This cover closes the top of a courier robot's tail, from 335 to 383 mm above the floor, and lets four ultrasonic sensors look out. The sensors are 22 across, at 31 and 91 to each side of the centre line and 359 high, in a sunken panel that is glued behind the cover. Seen from above, the tail is an arc of 420 radius whose crown lies 340.5 from the robot's middle; it runs to 197 each side, then slants to 241 across and 200 back. The surface swells outward by 4 toward the lower edge. Other covers end at 334 below it, and the side covers' inner faces stand 238 from the centre line at the top. Two blocks glued inside the cover, 139 to each side of the centre line, are screwed to the underside of the base's top plate; the plate's edge then stands 3 behind the cover's upper edge and backs it against a push. It meets only hands, knocks and disinfectant, indoors. Forty are needed a year.

A wide, shallow shell at 40 a year suits vacuum forming in ABS: one simple mould, then a router cuts the outline and the window. The wall is 3 mm.

One slot of 226 x 34 serves all four sensors. It leaves 11 beyond the outer sensors' rims and 6 above and below, so the rim does not crowd their view, and it is a single routed path.

The price is two strips only 7 high above and below the slot. The glued panel stiffens the ends and the lower strip; the upper strip stays the tender spot until the cover is fixed.

The ends are trimmed 1 mm inside the line of the side covers' inner faces, which keeps the covers apart. The lower edge at 335 leaves a 1 mm seam to the covers below.

The model, in build123d:

```python
"""Sonar band."""

import functools
import math
from build123d import *

SKIN = 3  # wall of all covers
SEAM = 1  # gap between covers
SIDES = (1, -1)
X = Vector(1, 0, 0)
Y = Vector(0, 1, 0)
SKIRT_Z, BASE_TOP = 40, 383
BELLY_Z = (SKIRT_Z + BASE_TOP) / 2
BULGE = 9  # of the skins at half height
END_R, NOSE_Y, CREASE_ANGLE, CREASE_R = 420, 340.5, 28, 30
SIDE_X, SEAM_Y, SEAM_BOW = 241, 200, 45
SLOT_Z0, SLOT_Z1 = 165, 209  # laser slot
BAND_Z, DOOR_X = 335, 125
DOOR_NOTCH, BUMPER_NOTCH = (93, 57), (118, 73)  # half width, top
SONAR_Z = 359
SONAR_WINDOW = (226, 34)
ARCH_X = 298


def outline(*corners):
    """A closed outline through (u, v) or (u, v, corner radius)."""
    points = [c[:2] for c in corners]
    turn = sum(a[0] * b[1] - a[1] * b[0] for a, b in zip(points, points[1:] + points[:1]))
    with BuildSketch() as shape:
        Polygon(*(points if turn > 0 else points[::-1]), align=None)
        for u, v, radius in (c for c in corners if len(c) > 2):
            fillet(shape.vertices().sort_by_distance((u, v, 0))[0], radius)
    return shape.sketch


def symmetric(*corners):
    """An outline from the corners of its right half."""
    return outline(*corners, *[(-c[0], *c[1:]) for c in corners[::-1]])


def prism(sketch, axis, start, end):
    """The sketch drawn out along X (sketch in y, z), Y (x, z) or Z (x, y)."""
    plane = Plane.YZ.offset(start) if axis == X else Plane.XZ.offset(-start) if axis == Y else Plane.XY.offset(start)
    with BuildPart() as solid:
        extrude(plane * sketch, amount=end - start, dir=axis)
    return solid.part


def cut(*tools):
    add(list(tools), mode=Mode.SUBTRACT)


def keep(tool):
    add(tool, mode=Mode.INTERSECT)


def swell(z):
    """0 at the skirt and the top of the base, 1 at half height."""
    return 1 - ((z - BELLY_Z) / (BASE_TOP - BELLY_Z)) ** 2


def plan(z, inset, side):
    """The base from above at height z: round ends and slanted corners, inset from the skin, between flat sides at x = side."""
    s, angle = swell(z), math.radians(CREASE_ANGLE)
    radius = END_R + BULGE * s
    crease = Vector(radius * math.sin(angle), NOSE_Y - END_R + radius * math.cos(angle))
    slant = Vector(SIDE_X + BULGE * s, SEAM_Y + SEAM_BOW * s) - crease
    corner = crease + slant * ((side + inset - crease.X) / slant.X)
    with BuildSketch() as shape:
        with BuildLine():
            for k in SIDES:
                ThreePointArc((-crease.X, k * crease.Y), (0, k * (NOSE_Y + BULGE * s)), (crease.X, k * crease.Y))
                Polyline((k * crease.X, crease.Y), (k * corner.X, corner.Y), (k * corner.X, -corner.Y), (k * crease.X, -crease.Y))
        make_face()
        fillet(shape.vertices(), CREASE_R)
        if inset:
            offset(amount=-inset)
    return shape.sketch


@functools.cache
def hull(inset):
    """The body from which the front and rear skins are cut."""
    with BuildPart() as body:
        loft([Plane.XY.offset(z) * plan(z, inset, SIDE_X + BULGE * swell(z) + 16 - inset) for z in (SKIRT_Z - 30, BELLY_Z, BASE_TOP + 30)])
    return body.part


def side_profile(inset):
    """The base from the front."""
    with BuildSketch() as shape:
        with BuildLine():
            arcs = [ThreePointArc(*[(k * (SIDE_X + BULGE * swell(z) - inset), z) for z in (SKIRT_Z - 30, BELLY_Z, BASE_TOP + 30)]) for k in SIDES]
            for end in (0, 1):
                Line(arcs[0] @ end, arcs[1] @ end)
        make_face()
    return shape.sketch


def end_trim(x0, x1, z0, z1, notch=None, window=False):
    """The routed outline of a front or rear skin, in x and z."""
    with BuildSketch() as trim:
        add(side_profile(SKIN + SEAM))
        add(outline((x0, z0), (x1, z0), (x1, z1), (x0, z1)), mode=Mode.INTERSECT)
        if notch:
            add(symmetric((notch[0] + 6, z0 - 5), (notch[0] - 2, notch[1], (notch[1] - z0) / 2)), mode=Mode.SUBTRACT)
        if window:
            with Locations((0, SONAR_Z)):
                SlotOverall(*SONAR_WINDOW, mode=Mode.SUBTRACT)
    return trim.sketch


TRIMS = {"front skin": (-ARCH_X, ARCH_X, SLOT_Z1, BASE_TOP), "bumper": (-ARCH_X, ARCH_X, SKIRT_Z, SLOT_Z0, BUMPER_NOTCH),
         "sonar band": (-ARCH_X, ARCH_X, BAND_Z, BASE_TOP, None, True), "battery door": (-DOOR_X, DOOR_X, SKIRT_Z, BAND_Z - SEAM, DOOR_NOTCH),
         "corner left": (DOOR_X + SEAM, ARCH_X, SKIRT_Z, BAND_Z - SEAM), "corner right": (-ARCH_X, -DOOR_X - SEAM, SKIRT_Z, BAND_Z - SEAM)}
name = "sonar band"

with BuildPart() as skin:
    add(hull(0))
    keep(prism(end_trim(*TRIMS[name]), Y, SEAM_Y - 30, NOSE_Y + 30))
    cut(hull(SKIN))

result = skin.part
```
